This see-through cover closes the sensor head of a toy quadcopter and takes the knock when it flies into a ceiling. Taking the central axis and the top of the head's flange as z = 0, the flange has 20.6 mm radius, four lamp barrels 5.8 mm wide point outward along x and y at z = 6.6 and end 19.6 mm from the axis, and a base ring at z = 3.6 offers access from below for 1.4 mm tapping screws, which reach 3.7 mm above it, at (9, -9) and (-9, 9) and locating holes 1.5 mm across at (9, 9) and (-9, -9). On the axis it carries a light guide with a 3.6 mm stem and a 5.2 mm head that rests at z = 14.4, and it keeps an opaque sleeve of 10 mm bore centred and shut at the top; 200,000 are needed a year.

People look through this piece, so it is transparent ABS, smoked, from a polished mould. It is part of a ball of 21.3 mm radius with a 0.9 mm wall. The curve stiffens it against knocks, and its foot stays inside the flange.

The barrels reach farther out than the wall, so it has four notches, each under an arched hood with 0.15 mm of play. The notches are open at the bottom. The dome drops straight over the barrels, and the mould's core forms the hoods from below without side pulls. A low band runs round each hood's mouth.

Two bosses with 1.1 mm pilot holes take the screws from below, and two pegs 2 mm long locate the other corners, so no screw head shows. The screws' shanks can still be seen dimly through the smoked wall. A boss on the axis holds the light guide's stem, and the head sits in a shallow recess round it. Four ribs on this boss, 9.8 mm across, centre the sleeve, which ends against the dome's inside.

The part in CadQuery (millimetres):

```python
"""Dome. Heights are the aircraft's: the top of the head's flange, z = 0 in the brief, is at z = 51.4 here."""

import math
import cadquery as cq

ABS_WALL = 0.9
DRAFT = 0.6
COLLAR_TOP = 50.5
PILOT_DEEP = 5.0
DOME_BALL_R, DOME_TOP = 21.3, 66.0
DOME_CENTRE = DOME_TOP - DOME_BALL_R
FLANGE_R, FLANGE_TOP = 20.6, COLLAR_TOP + 0.9
CARRIER_TOP = 55.0
BARREL_Z = 58.0
BARREL_D = 5.8
BARREL_FROM = 14.6
HOOD_TO, HOOD_PLAY, HOOD_BAND = 18.6, 0.15, (1.4, 0.25)  # length and height of the band at the hood's mouth
POST_R = 12.7
POST_XY = round(POST_R / math.sqrt(2), 1)
CARRIER_POSTS = ((POST_XY, POST_XY), (-POST_XY, -POST_XY))
DOME_SCREWS = ((POST_XY, -POST_XY), (-POST_XY, POST_XY))
DOME_BOSS_D = 2.8
DOME_PILOT_D = 1.1
PEG_BOSS_D = 2.0
PEG_D = 1.5
PEG_LONG = 2.0
KNOB_D = 5.2
KNOB_SEAT_Z = 65.8
KNOB_STEM_D = 3.6
KNOB_BOSS_Z = 63.6
SLEEVE_BORE = 10.0


def level(z):
    return cq.Workplane("XY", origin=(0, 0, z))


def lean(high, angle=DRAFT):
    """How far a drafted wall leans over that height."""
    return high * math.tan(math.radians(angle))


def ball_r(z, radius=DOME_BALL_R):
    """Radius of the dome's ball at that height."""
    return math.sqrt(radius**2 - (z - DOME_CENTRE) ** 2)


def ball_z(r, radius=DOME_BALL_R):
    return DOME_CENTRE + math.sqrt(radius**2 - r**2)


def dome_ball(radius):
    return (
        cq.Workplane("XZ")
        .moveTo(0, FLANGE_TOP)
        .lineTo(ball_r(FLANGE_TOP, radius), FLANGE_TOP)
        .threePointArc((POST_R, ball_z(POST_R, radius)), (0, DOME_CENTRE + radius))
        .close()
        .revolve(360, (0, 0, 0), (0, 1, 0))
    )


def arch(wide, start, end):
    """An arch round a barrel's axis on +X, its sides reaching down to the carrier's flange."""
    foot = wide / 2 + lean(BARREL_Z - FLANGE_TOP, 1)
    return (
        cq.Workplane("YZ", origin=(start, 0, 0))
        .moveTo(-wide / 2, BARREL_Z)
        .lineTo(-foot, FLANGE_TOP)
        .lineTo(foot, FLANGE_TOP)
        .lineTo(wide / 2, BARREL_Z)
        .threePointArc((0, BARREL_Z + wide / 2), (-wide / 2, BARREL_Z))
        .close()
        .extrude(end - start)
    )


def dome_room():
    """The inside of the dome, with the notches in which the barrels stand."""
    room = dome_ball(DOME_BALL_R - ABS_WALL)
    notch = arch(BARREL_D + 2 * HOOD_PLAY, BARREL_FROM - 5, FLANGE_R + 1)
    for angle in (0, 90, 180, 270):
        room = room.union(notch.rotate((0, 0, 0), (0, 0, 1), angle))
    return room


def dome_bosses():
    bosses = cq.Workplane("XY")
    for places, d in ((DOME_SCREWS, DOME_BOSS_D), (CARRIER_POSTS, PEG_BOSS_D)):
        for x, y in places:
            bosses = bosses.union(
                cq.Workplane(
                    obj=cq.Solid.makeCone(d / 2, d / 2 + 0.15, DOME_TOP - CARRIER_TOP, cq.Vector(x, y, CARRIER_TOP))
                )
            )
    bosses = bosses.intersect(dome_ball(DOME_BALL_R - ABS_WALL / 2))
    bosses = bosses.cut(level(CARRIER_TOP).pushPoints(DOME_SCREWS).circle(DOME_PILOT_D / 2).extrude(PILOT_DEEP))
    for x, y in CARRIER_POSTS:
        bosses = bosses.union(
            cq.Workplane(
                obj=cq.Solid.makeCone(
                    PEG_D / 2 - 0.15, PEG_D / 2 - 0.05, PEG_LONG, cq.Vector(x, y, CARRIER_TOP - PEG_LONG)
                )
            )
        )
    return bosses


def knob_boss():
    """The boss in which the knob is cemented, with four ribs that centre the sleeve."""
    high = DOME_TOP - KNOB_BOSS_Z
    boss = level(KNOB_BOSS_Z).circle(KNOB_STEM_D / 2 + ABS_WALL + 0.05).extrude(high)
    rib = level(KNOB_BOSS_Z).rect(SLEEVE_BORE - 0.2, ABS_WALL).extrude(high)
    for angle in (45, 135):
        boss = boss.union(rib.rotate((0, 0, 0), (0, 0, 1), angle))
    return boss.intersect(dome_ball(DOME_BALL_R - ABS_WALL / 2))


def make_dome():
    wide = BARREL_D + 2 * (HOOD_PLAY + ABS_WALL)
    hood = arch(wide, BARREL_FROM - 5, HOOD_TO).union(
        arch(wide + 2 * HOOD_BAND[1], HOOD_TO - HOOD_BAND[0], HOOD_TO)
    )
    dome = dome_ball(DOME_BALL_R)
    for angle in (0, 90, 180, 270):
        dome = dome.union(hood.rotate((0, 0, 0), (0, 0, 1), angle))
    return (
        dome.cut(dome_room())
        .union(dome_bosses())
        .union(knob_boss())
        .cut(level(KNOB_SEAT_Z).circle(KNOB_D / 2 + 0.1).extrude(ABS_WALL))
        .cut(level(KNOB_BOSS_Z).circle(KNOB_STEM_D / 2 + 0.03).extrude(KNOB_SEAT_Z - KNOB_BOSS_Z))
    )


result = make_dome()
```
